A contactor pole closes when this bridge lands on two fixed contacts and carries 40 A between them. Its rear face bears two silver-based tips, 7 x 7 x 1.5 mm, centred 11.5 mm either side of the middle, and a coil spring of 6.5 mm outside diameter and 0.75 mm wire presses on the middle of its front with 16.4 N; a plastic carrier 9 mm thick holds it there in a window that is 8.3 mm wide at the seat and 10.3 mm wide further forward, where the bridge is put in. The chamber leaves it 11 mm across, and steel arc plates leave it 36 mm lengthwise; it switches up to 200 times an hour, and 600,000 are needed a year.

Forty amperes through a small part calls for copper, and the plain flat shape can be blanked from 2.5 mm strip in a progressive die. At the 8 mm waist the current density is 40 / (8 x 2.5) = 2 A/mm², and about 2.6 where the spring's peg is half-sheared from the sheet.

The bridge is 31 x 10 mm. That leaves 0.5 mm beyond each tip and 1.5 mm beside it, and keeps the ends 2.5 mm from the arc plates.

Notches 1 mm deep and 9.6 mm long form the waist. They straddle the 9 mm carrier, so the bridge can't slide out lengthwise, yet it passes at full width through the wide part of the window.

The peg is 4.4 mm across and 1 mm high. It centres the spring, whose inside is 5 mm, without an extra piece. Counting only the metal beside the peg, bending gives 8.2 x 11.5 / (3.6 x 2.5² / 6) = 25 MPa, low enough for copper softened by brazing.

CAD program (FreeCAD, mm):

```python
"""Main bridge."""

import FreeCAD as App
import Part
from FreeCAD import Vector

PLAY = 0.3
BRIDGE = dict(length=31, width=10, waist=8, t=2.5, peg=(4.4, 1))
CARRIER_T = 9


def rounded_box(width, length, t, radius, x=0):
    """A box centred on (x, 0), standing on z = 0, with rounded upright edges."""
    box = Part.makeBox(width, length, t, Vector(x - width / 2, -length / 2, 0))
    upright = [e for e in box.Edges if abs(e.CenterOfMass.z - t / 2) < 1e-4]
    return box.makeFillet(radius, upright)


def bridge_plate(length, width, waist, t, peg):
    plate = rounded_box(width, length, t, width / 5)
    for x in (width / 2, -width / 2):
        plate = plate.cut(rounded_box(width - waist, CARRIER_T + 2 * PLAY, t, PLAY, x))
    return plate


sizes = BRIDGE

(d, h), t = sizes["peg"], sizes["t"]
part = bridge_plate(**sizes)
part = part.fuse(Part.makeCylinder(d / 2, h, Vector(0, 0, t)))
part = part.cut(Part.makeCylinder(d / 2, h))

result = part.removeSplitter()
Part.show(result)
```
